- The cutter of a one-handed block plane, lying bevel up on a 21° bed.
- Width 41.3 mm (1 5/8 in), the trade's size.
- Datum: cutting edge; distances run back along the centre line.
- Fixed screw at 38.5 with an 8.5 mm head; the blade must lift off over it.
- A levelling frame lies in the blade's plane: 10 mm wide round the screw, 12.8 mm at 54. It pushes the blade sideways. Between 57 and 60.6 it jogs down, and from there on it lies under the blade.
- A feed lug, 4 mm long, 2 mm wide and 2.1 mm high, stands at 86.2 and drives the blade 5.8 mm forward and 4 mm back.
- The blade swings up to 1.9° each way about a point at 10.
- A clamp presses at 7.5 to 12.5 and, through a 19 mm pad, at 70 with up to 615 N.
- At least 15 mm of length must be usable for sharpening.
- Cutting push 150 N; 20,000 a year.

An edge that is honed by hand and pushed through end grain needs hard, fine steel. This is O1 tool steel, blanked and pierced, hardened to about 60 HRC, then ground on the faces and on the 25° bevel. On the 21° bed that cuts at 46°.

The blade is 2.3 mm thick and 110 mm long with a round tail. One slot, 13 mm wide from 29.5 to 81 mm, passes the screw head and takes the levelling frame with 0.2 mm of play.

Three cross slots, 7.2 mm apart, start at 86.2 mm. Moving the lug from the first to the last recovers 14.4 mm of sharpening, and the feed gives the rest. Each is 4.15 mm long for little lost motion, and 11 mm wide because the blade moves about 2.6 mm sideways there.

About 3 mm of steel stays between the openings, more than the thickness, so the piercing dies stay sound.

The model, in FreeCAD:

```python
"""Blade."""

import math

import FreeCAD as App
import Part
from FreeCAD import Vector

BLADE_L, BLADE_W, BLADE_T = 110, 41.3, 2.3  # 1 5/8 in wide
BEVEL, SLOT_X0, SLOT_X1, SLOT_W = 25, 29.5, 81, 13  # the slot clears the frame's jog on the last notch at full feed
LUG_AT = 86.2
LUG_W = 4
LUG_PLAY = 0.15
NOTCH_PITCH = 7.2
NOTCH_L = 11


def vertical_edges(shape):
    return [e for e in shape.Edges if e.BoundBox.ZLength > BLADE_T / 2]


p1 = Vector(0, -BLADE_W / 2, 0)
p2 = Vector(BLADE_L - BLADE_W / 2, -BLADE_W / 2, 0)
p3 = Vector(BLADE_L - BLADE_W / 2, BLADE_W / 2, 0)
p4 = Vector(0, BLADE_W / 2, 0)
outline = Part.Wire([
    Part.LineSegment(p1, p2).toShape(),
    Part.Arc(p2, Vector(BLADE_L, 0, 0), p3).toShape(),
    Part.LineSegment(p3, p4).toShape(),
    Part.LineSegment(p4, p1).toShape(),
])
blade = Part.Face(outline).extrude(Vector(0, 0, BLADE_T))

# slot: round at the front, small corner radii at the back
p1 = Vector(SLOT_X0 + SLOT_W / 2, -SLOT_W / 2, 0)
p2 = Vector(SLOT_X1, -SLOT_W / 2, 0)
p3 = Vector(SLOT_X1, SLOT_W / 2, 0)
p4 = Vector(SLOT_X0 + SLOT_W / 2, SLOT_W / 2, 0)
outline = Part.Wire([
    Part.LineSegment(p1, p2).toShape(),
    Part.LineSegment(p2, p3).toShape(),
    Part.LineSegment(p3, p4).toShape(),
    Part.Arc(p4, Vector(SLOT_X0, 0, 0), p1).toShape(),
])
slot = Part.Face(outline).extrude(Vector(0, 0, BLADE_T))
slot = slot.makeFillet(1.5, [e for e in vertical_edges(slot) if e.BoundBox.XMin > SLOT_X1 - 0.1])

notches = []
for k in range(3):
    notch = Part.makeBox(
        LUG_W + LUG_PLAY,
        NOTCH_L,
        BLADE_T,
        Vector(LUG_AT + k * NOTCH_PITCH - (LUG_W + LUG_PLAY) / 2, -NOTCH_L / 2, 0),
    )
    notches.append(notch.makeFillet(1.2, vertical_edges(notch)))

# the cutting edge is at the bottom, at x = 0
bevel = Part.Face(Part.makePolygon([
    Vector(0, BLADE_W, 0),
    Vector(BLADE_T / math.tan(math.radians(BEVEL)), BLADE_W, BLADE_T),
    Vector(0, BLADE_W, BLADE_T),
    Vector(0, BLADE_W, 0),
])).extrude(Vector(0, -2 * BLADE_W, 0))

result = blade.cut(slot).cut(notches).cut(bevel)
Part.show(result)
```
